Customers of a tracked carrier clamp their equipment to two cross-pieces above the frame. Please design the cross-piece.

It joins the tops of two legs. Each leg measures 60 mm along the vehicle and 25 mm across its thickness, with a 2 mm wall, and leans outward by 24 degrees from the vertical. The outer edges of the joints are 306 mm apart and 347 mm above the ground, and the equipment sits at that height.

The payload is 1,000 N, normally shared by two cross-pieces, but assume that one may carry it all at its middle. When one track climbs a kerb the frame twists, and the corners with the legs carry part of that twist. Customers will not drill, so they need a flat surface and edges for their clamps. It lives outdoors. Quantity: 400 a year.

A rectangular tube gives clamps a flat top and resists twist as a closed section. I match the legs with 60 x 25 x 2 mm, so that walls meet walls all round the weld.

The top and a leg meet at 114 degrees. A cut of 33 degrees off square halves that angle, and both pieces then have the same face. The tube is 306 mm long on its upper side and about 274 mm underneath. Sawing to a stop is enough; there are no holes, and none are wanted.

With 1,000 N at the middle of a simply supported span, the moment is 1,000 x 0.306 / 4 = 76.5 N m. The section's modulus, with its rounded corners, is 2.7 cm³, so the stress is only 28 MPa. The twist at the welded corners is the harder case, so I keep the 2 mm wall and choose S355. It is welded to its legs and coated with the frame.

The model, in FreeCAD:

```python
"""Arch top. It runs along z from the outer edge of one joint; its upper side lies on y = 0, y points down and x runs along the vehicle."""

import math

import FreeCAD as App
import Part
from FreeCAD import Vector

ARCH_HALF = 153
ARCH_LEAN = 24
ARCH_W, ARCH_DEPTH, ARCH_EDGE_R = 60, 25, 3.5
ARCH_WALL = 2  # the mitres carry the frame's twist
ARCH_MITRE = (90 - ARCH_LEAN) / 2
length = 2 * ARCH_HALF
start = ARCH_MITRE
end = ARCH_MITRE


def rounded_bar(inset):
    box = Part.makeBox(
        ARCH_W - 2 * inset,
        ARCH_DEPTH - 2 * inset,
        length + 2 * ARCH_W,
        Vector(-ARCH_W / 2 + inset, inset, -ARCH_W),
    )
    long_edges = [e for e in box.Edges if e.Length > length]
    return box.makeFillet(ARCH_EDGE_R - inset, long_edges)


bar = rounded_bar(0).cut(rounded_bar(ARCH_WALL))

# side view of the space between the two mitres, wider than the bar
y0, y1 = -ARCH_DEPTH, 2 * ARCH_DEPTH
tan_start = math.tan(math.radians(start))
tan_end = math.tan(math.radians(end))
profile = Part.makePolygon([
    Vector(-ARCH_W, y0, y0 * tan_start),
    Vector(-ARCH_W, y1, y1 * tan_start),
    Vector(-ARCH_W, y1, length - y1 * tan_end),
    Vector(-ARCH_W, y0, length - y0 * tan_end),
    Vector(-ARCH_W, y0, y0 * tan_start),
])
between_mitres = Part.Face(profile).extrude(Vector(2 * ARCH_W, 0, 0))

result = bar.common(between_mitres)
Part.show(result)
```
